The hood of a gantry machine needs lower side panels that hide the moving bridge's ends. Two panels stand end to end on each side: four a machine, 80 a year.

Datum: the row of fixing screws, at the panel's middle.

- M6 threads lie in the row at −800, 0 and +800. They are drilled in a long beam or tray, not matched to the panel.
- The upper wall's lower edge is 35 above the row. A cover strip, 2 mm thick, lies over that joint and shares the screws; it reaches 30 below the row.
- Each panel has 1,885 of length, between a post and the next panel.
- The bridge's lowest moving part comes down to 215 below the row, inside the panel.

The panel carries only its own weight and the odd knock. People walk past the lower edge, so it must not be sharp.

A light cover of this length wants thin sheet with a stiffened free edge. I use 2 mm DC01, laser-cut, folded once and powder coated.

The panel stands 334 mm high. It ends 1 mm below the upper wall, under the cover strip, and 300 mm below the screws, which is 85 mm lower than the moving part. The bottom edge turns inward by 20 mm. That fold stiffens the long edge and turns a round bend toward people who pass. The cut edge lies only 20 mm inside, where fingers can still reach it, so it must be deburred before coating.

The length is 1,882 mm, which leaves 3 mm in its bay.

The threads are drilled separately from the panel, so three round holes over 1,600 mm could refuse a screw. Only the middle hole is round, at 6.6 mm, and it locates the panel. The outer two are level slots 10 mm long, in which an M6 screw has 2 mm each way. Being level, they still hold the panel's height. The cover strip hides them.

The model, in CadQuery:

```python
"""Skirt. Origin at the foot of its inner face; the hem points to -x. Its middle screw locates it."""

import cadquery as cq

CLEAR = {5: 5.5, 6: 6.6, 8: 9, 10: 11, 12: 13.5, 14: 15.5, 16: 17.5}
SLOT_L = 10
SHEET = 2
LENGTH = 3970
POST_D = 100
BAND_Z = 1955
SKIRT_Z = 1620
BAND_ROWS = (BAND_Z - 35, BAND_Z + 35)
PANEL_L = (LENGTH - 2 * POST_D) / 2  # skirts and trays come in two lengths, with the seam in the middle
PANEL_SCREWS = (-800, 0, 800)

(front, middle, rear), z = PANEL_SCREWS, BAND_ROWS[0] - SKIRT_Z
top = BAND_Z - SKIRT_Z - 1
r = 1.5 * SHEET  # inner bend radius

result = (
    cq.Workplane("XZ")
    .moveTo(0, top)
    .lineTo(0, SHEET + r)
    .tangentArcPoint((-r, SHEET), relative=False)
    .lineTo(-20, SHEET)
    .lineTo(-20, 0)
    .lineTo(-r, 0)
    .tangentArcPoint((SHEET, SHEET + r), relative=False)
    .lineTo(SHEET, top)
    .close()
    .extrude((PANEL_L - 3) / 2, both=True)
    .copyWorkplane(cq.Workplane("YZ"))
    .pushPoints([(middle, z)])
    .circle(CLEAR[6] / 2)
    .cutBlind(SHEET)
    .copyWorkplane(cq.Workplane("YZ"))
    .pushPoints([(front, z), (rear, z)])
    .slot2D(SLOT_L, CLEAR[6])
    .cutBlind(SHEET)
)
```
